- Joins a steering cylinder's eye to two lugs on a machine frame, and can be drawn out upwards for service.
- From the upper lug's top face down: lug 25.4 mm, play 0.2, eye 60, play 0.2, lug 25.4. All bores are 40 mm.
- The upper lug has an M10 thread 33 mm from the bore's axis, and 55 mm of flat face round that axis.
- Load: 146 kN from the cylinder, reversing, while the eye turns up to 20° each way.
- Nothing may stand out below the lower lug.
- Works in mud and water. Each machine takes four, 160 a year.

Bending decides the material. Half the load, 73 kN, acts about 28 mm from the eye's quarter point, so 2.0 kN m on a 39.9 mm shank gives 326 MPa. S355 would be close to its yield there, so the pin is 42CrMo4. Double shear is only 62 MPa, with the grease hole taken off the section.

It is turned from bar and drilled, then induction hardened and ground where the eye rubs. The shank is 0.08 mm under the bores, and a short lead-in helps it through three of them. At 111.2 mm it ends flush with the lower lug.

A head 88 mm across and 10 mm thick rests on the upper lug. It is that wide to take the M10 keeper beside the bore: the screw's own head reaches 41 mm from the axis, and the rim is at 44. One screw stops both turning and lifting.

The eye is plain steel and has no way in for grease. On a solid pin it would rub dry in the mud at 61 MPa and seize, so the grease comes through the pin. An M12 grease fitting goes into the middle of the head, a 10.2 mm hole runs 70 mm deep from the head's top, and a 5.5 mm cross hole leads from there to one side of the shank, 55.6 mm below the upper lug's top face, which is the middle of the eye. It opens a quarter turn from the keeper, which stands in line with the cylinder, and so keeps clear of the worst bending. The long hole adds less than 2 MPa to the bending stress, and a fitting at the tip would stand out below the lower lug.

CAD program (CadQuery, mm):

```python
"""Steering pin."""

import cadquery as cq

T25 = 25.4
RUN = 0.08
END_PLAY = 0.2
# flanged pivot pin and its keeper screws
PIN_D = 40
HEAD_D = 88
HEAD_T = 10
SCREW_CLEAR = 11  # M10
SCREWS = [(-33, 0)]
GREASE_THREAD = 12
GREASE_HOLE = 5.5
STEER_EYE = 60


def lathe(points):
    """Revolves corners (r, z) about the Z axis."""
    return cq.Workplane("XZ").polyline(points).close().revolve(360, (0, 0), (0, 1))


def pivot_pin(length):
    """Its head stands on z = 0 and the shank points down, with a lead-in."""
    r, head = (PIN_D - RUN) / 2, HEAD_D / 2
    piece = lathe([
        (0, -length), (r - 1, -length), (r, 2 - length), (r, 0),
        (head - 0.5, 0), (head, 0.5), (head, HEAD_T - 1), (head - 1, HEAD_T), (0, HEAD_T),
    ])
    screw_holes = cq.Workplane("XY").pushPoints(SCREWS).circle(SCREW_CLEAR / 2).extrude(HEAD_T)
    return piece.cut(screw_holes)


def make_steering_pin():
    """Grease goes in at the head, as nothing may stand out below the lower lug, and comes out in the middle of the eye."""
    length, core, deep = 2 * (T25 + END_PLAY) + STEER_EYE, 5.1, 70
    passage = lathe([
        (0, 0), (GREASE_THREAD / 2, 0), (GREASE_THREAD / 2, -14),
        (core, -14), (core, -deep), (0, -deep - 0.6 * core),
    ]).translate((0, 0, HEAD_T))
    # a quarter turn from the keeper
    outlet = cq.Workplane("XZ").center(0, -length / 2).circle(GREASE_HOLE / 2).extrude(PIN_D / 2)
    return pivot_pin(length).cut(passage).cut(outlet)


result = make_steering_pin()
```
